Each hydrophone line is a vinyl hose with a 24 mm bore, holding eight ceramic tubes 18 mm across and 44 mm long. I need something to hold them in a row while they're wired on the bench, slid into the hose and potted in polyurethane. Datum: the inner end of the plug in the hose's nose, on which your part stands. The first ceramic starts 6 mm above it, and the rest follow at 64 mm pitch. The outgoing cable begins 525 mm up. Two 1 mm wires run the whole row, one on each side, and are soldered to every ceramic. Your part stays in for good, so it mustn't conduct or get in the way of the resin. Forty a year.

This is a jig that gets potted in, so it should be thin, insulating and happy near a soldering iron. Phenolic laminate is all three, where most plastics would soften. It's cut flat from 2 mm sheet.

The strip is 23 mm wide. Across its corners it measures 23.1 mm, so it slides down the 24 mm bore and still keeps the ceramics central. Eight windows of 18.2 × 44.2 mm take the ceramics with 0.1 mm all round. They sit half above and half below the sheet, which leaves a side free for each wire. The windows don't grip them, and they'd drop through: prop each one at mid-height and fix it to both side rails with a dab of epoxy, left to cure before wiring.

The windows' corners are relieved. A 2 mm router bit leaves a 1 mm radius, where anything over 0.3 mm stops the ceramics' square ends. So the bit runs 1 mm past each corner, lengthwise into the rungs, since the side rails have no width to spare.

What remains is two 2.4 mm side rails, joined by rungs of 19.8 mm between the windows, or 17.8 mm between the corner reliefs. Resin can flow past on both faces. The length is 504 mm: 6 mm before the first ceramic and 6 mm after the last, ending 21 mm short of the cable so that its wires can spread.

CAD program (CadQuery, mm):

```python
"""Hydrophone ladder. Its own y runs along the hose from the hose's nose end; it stands on the plug's inner end, the brief's datum, at y = 20."""

import cadquery as cq

CYLINDER = (18, 44)
CYLINDER_FIRST = 26
CYLINDER_PITCH = 64
CYLINDERS = 8
BUNG = (20, 6)
LADDER, LADDER_THICK = (23, 504), 2
ROUTER_D = 2  # the bit runs half its width past the windows' corners, to let in the ceramics' square ends
CYLINDER_ZS = [CYLINDER_FIRST + CYLINDER_PITCH * k for k in range(CYLINDERS)]

part = (
    cq.Workplane("XY")
    .box(*LADDER, LADDER_THICK, centered=(True, True, False))
    .edges("|Z")
    .fillet(2)
    .translate((0, BUNG[0] + LADDER[1] / 2, 0))
)

x, y = (CYLINDER[0] + 0.2) / 2, (CYLINDER[1] + 0.2) / 2
r = ROUTER_D / 2
window = (
    cq.Workplane("XY")
    .moveTo(-x, -y)
    .lineTo(-x, y)
    .threePointArc((-x + r, y + r), (-x + ROUTER_D, y))
    .lineTo(x - ROUTER_D, y)
    .threePointArc((x - r, y + r), (x, y))
    .lineTo(x, -y)
    .threePointArc((x - r, -y - r), (x - ROUTER_D, -y))
    .lineTo(-x + ROUTER_D, -y)
    .threePointArc((-x + r, -y - r), (-x, -y))
    .close()
    .extrude(LADDER_THICK)
)
for z in CYLINDER_ZS:
    part = part.cut(window.translate((0, z + CYLINDER[1] / 2, 0)))

result = part
```
